A crib's column is one aluminium tube sliding in another. We need the guide at the lower end of the inner tube.

Measure from that end, upwards. The inner tube is 72 x 21 mm outside and 68.6 x 17.6 mm inside. Two 4 mm blind rivets, grip 3 to 5 mm, come through its narrow sides 10 mm up. The outer tube's bore is 76.8 x 30.8 mm with 4.4 mm corners, powder coated. At the lowest setting a fixed spigot stands 14 mm below the inner tube's end, so stay above that.

The tube moves 85 mm, a few times a week at most, and nothing may be greased. The column's weight does not rest on this piece, but someone leaning on the cot presses its narrow side with up to 500 N. It must not rattle or bind. Two go into each crib: 100,000 a year.

It has to slide dry on coated aluminium, so it is acetal, injection moulded.

The guiding part is a skirt below the tube's end, 76.2 x 30.2 mm and 10 mm high. That leaves 0.3 mm of play a side in the bore and 4 mm above the spigot at the lowest setting. On the flat of its narrow side, about 22 x 10 mm, 500 N is only 2.3 MPa, so the height is kept short.

A hollow plug reaches 20 mm up into the inner tube with 0.2 mm a side, and the rivets cross it at half its height. Its wall is 2.6 mm; with the tube's 1.7 mm and the clearance, the rivets grip 4.5 mm, within their range.

Skirt and plug are cored from opposite ends and leave a 2.5 mm web between them. So the walls are even, nothing sinks, and the tool opens in a straight line. The rivet holes are drilled.

CAD program (CadQuery, mm):

```python
"""Bush."""

import cadquery as cq

WALL, DRAFT, FIT = 2.5, 1, 0.2
RIVET_HOLE = 4.2
OUTER, OUTER_WALL, INNER, INNER_WALL = (80, 34, 6), 1.6, (72, 21, 3.5), 1.7
BORE = tuple(v - n * (OUTER_WALL + FIT) for v, n in zip(OUTER, (2, 2, 1)))
STUB = tuple(v - n * (INNER_WALL + FIT) for v, n in zip(INNER, (2, 2, 1)))
INNER_RIVET = 10


def block(plane, size, height, taper=DRAFT):
    """A rounded prism that narrows as it rises from the plane."""
    width, depth, radius = size
    profile = cq.Sketch().rect(width, depth).vertices().fillet(radius)
    return plane.placeSketch(profile).extrude(height, taper=taper)


def shrunk(size, wall):
    return size[0] - 2 * wall, size[1] - 2 * wall, max(size[2] - wall, 1)


base = cq.Workplane("XY", origin=(0, 0, -10))
top = cq.Workplane(cq.Plane(origin=(0, 0, 2 * INNER_RIVET), xDir=(1, 0, 0), normal=(0, 0, -1)))

bush = (
    block(base, shrunk(BORE, 0.1), 10, 0.5)
    .cut(block(base, shrunk(BORE, WALL), 10 - WALL))
    .union(block(cq.Workplane("XY"), STUB, 2 * INNER_RIVET, 0.5))
    .cut(block(top, shrunk(STUB, WALL + 0.1), 2 * INNER_RIVET, 0.5))
)

holes = (
    cq.Workplane("YZ", origin=(0, 0, INNER_RIVET))
    .circle(RIVET_HOLE / 2)
    .extrude(INNER[0] / 2, both=True)
)

result = bush.cut(holes)
```
